All connections of a laboratory analyser but its drain leave through its back. This panel holds them, and the rear of the removable cover.

- Datum, mm: x=0 middle, y=0 front, z=0 bench.
- Base pan: rear wall's inner face y=358.5, up to z=50; floor bend ends at z=28. M4 screws at x=0 and ±120, z=40.
- Cover: sides slide past at x=±223.5, M4 screws at y=344.5, z=75 and 360; roof underside z=423.5.
- Mains inlet: body 27 wide, 47 high, x=-90, z=200; M3 screws 20 to each side.
- Protective-earth stud, M4: x=-135, z=200.
- Fan, 60 square, holes 50 apart: x=120, z=190. No finger may reach it.
- USB-B socket: x=150, z=58.5.
- Flue grommet for a 37 hole, outer flange 42 across: x=-143, z=68.
- Three M6 hose ports: x=-96, -38, 4, z=70.
- Pumps behind x -132 to 40, z 110 to 146 with their ears, end screws at x=-128 and 36, 116 deep, need service access.
- 150 a year.

Aluminium 5052-H32, 3 mm thick, is laser cut with all its openings, then bent. The thickness gives the inlet's M3 screws six turns. M4 screws, which are undone for service, go into clinch nuts.

Two flanges turn forward at x=±223, 0.5 mm inside the cover's sides, and take its screws. The panel starts at z=30, above the pan's bend, and ends 2 mm under the roof.

The fan draws through seven slots cut in the sheet itself, so it needs no separate guard. They are 5 mm wide, too narrow for a 12 mm test finger, with bars of 3 mm between.

The inlet's opening is 27.5 x 47.5 mm, 0.25 mm clear all round. For the pumps there is a window of 171 x 70 mm, with four clinch nuts round it for a screwed hatch. Its edge at x=36 half covers the last pump's end screw. Over the 116 mm to that screw a 4 mm driver need lean by only 2 mm, or 1°, and the pump's ear, 4 mm past the edge, comes out aslant.

The flue grommet does not clear the pan as drawn: its flange reaches down to z=47, and the pan's rear wall up to z=50, so they overlap by 3 mm. The pan's designer is therefore asked for a notch in the top of that wall, 26 mm wide and 4 mm deep at x=-143, before either part is made. It leaves the flange 1 mm below and 2 mm on each side.

The outer edges and large openings are broken by 0.3 mm, since hands reach them.

CAD program (CadQuery, mm):

```python
"""Rear panel."""

import cadquery as cq

HALF, DEPTH = 225, 360
FOOT_H = 25
TOP_Z = 425
SKIN, PLATE = 1.5, 3  # steel covers, aluminium chassis
EDGE_BREAK = 0.3  # brushed onto the cut edges of the large outer panels
INNER, FLOOR_Z, CEILING_Z = HALF - SKIN, FOOT_H + SKIN, TOP_Z - SKIN
DECK_Z = 165
FLANGE = 23
UNDER_Z, REAR_Y = DECK_Z - PLATE, DEPTH - SKIN
SPACER_H = 25
SIDE_X = INNER - 0.5
CLINCH_D = 5.4
USB_X = 18
PUMP_X = (-104, -46, 12)
PUMP_BARBS = 16
PORT_Z = 70
SUCTION, DELIVERY = -1, 1  # a pump's barbs
REAGENTS = {"Destain": SUCTION, "Stain": SUCTION, "Waste": DELIVERY}  # the barb that leads to the rear port; the other leads to the tank
HATCH_X = (-135, 36)
HATCH_Z = (96, 166)
DRYER_X = -110
AIR_X = (-33, 9)
AIR_Z = -94
FLUE_HOLE = 37
SIDES = (-1, 1)

# places on the panel, as x and z
BOARD = (132, FLOOR_Z + SPACER_H)
INLET, CASE_FAN = (-90, 200), (120, 190)
PORTS = [(x - side * PUMP_BARBS / 2, PORT_Z) for x, side in zip(PUMP_X, REAGENTS.values())]
FLUE_GROMMET = (DRYER_X + AIR_X[0], UNDER_Z + AIR_Z)
REAR_SCREWS = [(x, 40) for x in (-120, 0, 120)]
HATCH_SCREWS = [(x + s * 8, z - t * 8) for s, x in zip(SIDES, HATCH_X) for t, z in zip(SIDES, HATCH_Z)]
FAN_SCREWS = [(CASE_FAN[0] + s * 25, CASE_FAN[1] + t * 25) for s in SIDES for t in SIDES]
INLET_SCREWS = [(INLET[0] + s * 20, INLET[1]) for s in SIDES]
EARTH = (-135, 200)
SHELL_SCREWS = [(REAR_Y - 14, z) for z in (75, 360)]  # y and z, on both flanges


def opening(length, width, r, x, z):
    """A cutter for a rectangular opening with rounded corners."""
    return (
        cq.Workplane("XZ", origin=(x, REAR_Y, z))
        .rect(length, width)
        .extrude(PLATE)
        .edges("|Y")
        .fillet(r)
    )


def bore(d, places):
    return cq.Workplane("XZ", origin=(0, REAR_Y, 0)).pushPoints(places).circle(d / 2).extrude(PLATE)


low, high = FLOOR_Z + 3.5, CEILING_Z - 2
bend = 2 * PLATE  # outer bend radius

# folded sheet with a flange on each side
panel = (
    cq.Workplane("XY", origin=(0, 0, low))
    .moveTo(-SIDE_X, REAR_Y - FLANGE)
    .vLineTo(REAR_Y - bend)
    .tangentArcPoint((bend, bend))
    .hLineTo(SIDE_X - bend)
    .tangentArcPoint((bend, -bend))
    .vLineTo(REAR_Y - FLANGE)
    .hLine(-PLATE)
    .vLineTo(REAR_Y - bend)
    .tangentArcPoint((-PLATE, PLATE))
    .hLineTo(-SIDE_X + bend)
    .tangentArcPoint((-PLATE, -PLATE))
    .vLineTo(REAR_Y - FLANGE)
    .close()
    .extrude(high - low)
)

# break the long cut edges on both sides of the sheet
panel = (
    panel.edges("(not |Z) or <Y")
    .filter(lambda e: e.Length() > PLATE + 0.1)
    .chamfer(EDGE_BREAK)
)

panel = panel.cut(opening(27.5, 47.5, 2, *INLET))
panel = panel.cut(opening(15, 14, 1, BOARD[0] + USB_X, BOARD[1] + 7))
for k, length in enumerate((30, 46, 54, 56, 54, 46, 30)):  # fan grille
    panel = panel.cut(
        cq.Workplane("XZ", origin=(CASE_FAN[0] + 8 * (k - 3), REAR_Y, CASE_FAN[1]))
        .slot2D(length, 5, 90)
        .extrude(PLATE)
    )
panel = panel.cut(
    opening(HATCH_X[1] - HATCH_X[0], HATCH_Z[1] - HATCH_Z[0], 6, sum(HATCH_X) / 2, sum(HATCH_Z) / 2)
)
panel = panel.cut(bore(FLUE_HOLE, [FLUE_GROMMET]))

# break the edges of the openings
panel = (
    panel.edges(cq.selectors.BoxSelector((-200, REAR_Y - 5, low + 5), (200, REAR_Y + 5, high - 5)))
    .edges("not |Y")
    .chamfer(EDGE_BREAK)
)

# screw holes and ports stay square
panel = panel.cut(bore(6.6, PORTS))
panel = panel.cut(bore(CLINCH_D, REAR_SCREWS + HATCH_SCREWS))
panel = panel.cut(
    cq.Workplane("YZ", origin=(-SIDE_X, 0, 0))
    .pushPoints(SHELL_SCREWS)
    .circle(CLINCH_D / 2)
    .extrude(2 * SIDE_X)
)
panel = panel.cut(bore(4.5, FAN_SCREWS + [EARTH]))
panel = panel.cut(bore(3, INLET_SCREWS))

result = panel
```
